A small spindle carries an encoder's glass disc at up to 4500 rpm. Datum: the disc's underside; minus is toward the motor.

- Disc: 33 outside, bore 18, 1 thick. It is bonded after its tracks have been centred on the running spindle, so it needs some play.
- Light passes the disc beyond a radius of 12; keep clear of it.
- Bearings with 10 bore lie from -9 to -4 and from -18 to -13, slid on from the motor side and bonded. The upper inner ring needs a stop; that ring is 12.9 across its shoulder.
- Drive: a slot 4 wide in a coupling takes the spindle's end, from -25.5 to -21.
- A magnet, 4 across and 2 thick, sits on the axis at the disc's end, for counting turns.
- The circuit board begins at 2.5.
- Yearly need: 5,000.

One turned piece puts the disc's seat and both bearing seats on the same axis. Stainless steel 303 cuts cleanly, does not rust, and is barely magnetic, so it leaves the counting magnet's field alone.

The journal is 9.98 mm, 0.02 mm under the bearings' bore. Thin inner rings pressed on would lose their play; slid on and bonded, they keep it. A 12.5 mm shoulder stops the upper ring and touches nothing but that ring.

Above it a flange, 22 mm across and 2 mm thick, supports the glass out to a radius of 11 mm, inside the light's path. The boss in the disc's bore is 17.8 mm, which leaves 0.1 mm all round to centre the tracks before the glue is cured.

The boss ends at 1.5 mm, 1 mm short of the board, and has a pocket of 4.05 mm, 2 mm deep, for the magnet. At the other end two flats leave a tongue 4 mm wide and 4.5 mm long.

The part in CadQuery (millimetres):

```python
"""Encoder spindle. It lies about z, with z = 0 at the motor's mounting face: the disc's underside, the brief's datum, is at z = 196, and the motor is toward -z."""

import cadquery as cq

LEAD_IN = 0.5
STUB_D, TONGUE_W, TONGUE_L, TONGUE_Z = 12, 4, 4.5, 162
SLIDER_L = 12
SLIDER_FLOAT = 0.5
SPINDLE_BEARING = (10, 19, 5)
SPINDLE_BEARING_Z = (178, 187)
SPINDLE_Z = TONGUE_Z + 2 * SLIDER_FLOAT + SLIDER_L - TONGUE_L
SPINDLE_SHOULDER_Z = SPINDLE_BEARING_Z[1] + SPINDLE_BEARING[2]
SPINDLE_SHOULDER_D, SPINDLE_FLANGE_D, SPINDLE_FLANGE_T = 12.5, 22, 2
JOURNAL_PLAY = 0.02  # the thin inner rings are slid on and bonded, and so keep their own play
DISC_Z = 196
DISC_BORE = 18
DISC_T = 1
DISC_PLAY = 0.2  # room to centre the tracks on the running spindle before the glue is cured
COUNTER_MAGNET = (4, 2)


def flats(z):
    """What is milled away beside a coupling tongue."""
    y = (TONGUE_W + STUB_D) / 2
    return (
        cq.Workplane("XY", origin=(0, 0, z))
        .pushPoints([(0, y), (0, -y)])
        .rect(2 * STUB_D, STUB_D)
        .extrude(TONGUE_L)
    )


SPINDLE_END_Z, SPINDLE_D, DISC_SEAT_D = DISC_Z + DISC_T + 0.5, SPINDLE_BEARING[0] - JOURNAL_PLAY, DISC_BORE - DISC_PLAY
SPINDLE = [(SPINDLE_D / 2 - LEAD_IN, SPINDLE_Z), (SPINDLE_D / 2, SPINDLE_Z + LEAD_IN), (SPINDLE_D / 2, SPINDLE_SHOULDER_Z),
           (SPINDLE_SHOULDER_D / 2, SPINDLE_SHOULDER_Z), (SPINDLE_SHOULDER_D / 2, DISC_Z - SPINDLE_FLANGE_T), (SPINDLE_FLANGE_D / 2, DISC_Z - SPINDLE_FLANGE_T), (SPINDLE_FLANGE_D / 2, DISC_Z),
           (DISC_SEAT_D / 2, DISC_Z), (DISC_SEAT_D / 2, SPINDLE_END_Z - 0.3), (DISC_SEAT_D / 2 - 0.3, SPINDLE_END_Z)]
MAGNET_POCKET_D = COUNTER_MAGNET[0] + 0.05

result = (
    cq.Workplane("XZ")
    .polyline([(0, SPINDLE_Z), *SPINDLE, (0, SPINDLE_END_Z)])
    .close()
    .revolve(360, (0, 0), (0, 1))
    .cut(flats(SPINDLE_Z))
    .faces(">Z")
    .workplane()
    .hole(MAGNET_POCKET_D, COUNTER_MAGNET[1])
)
```
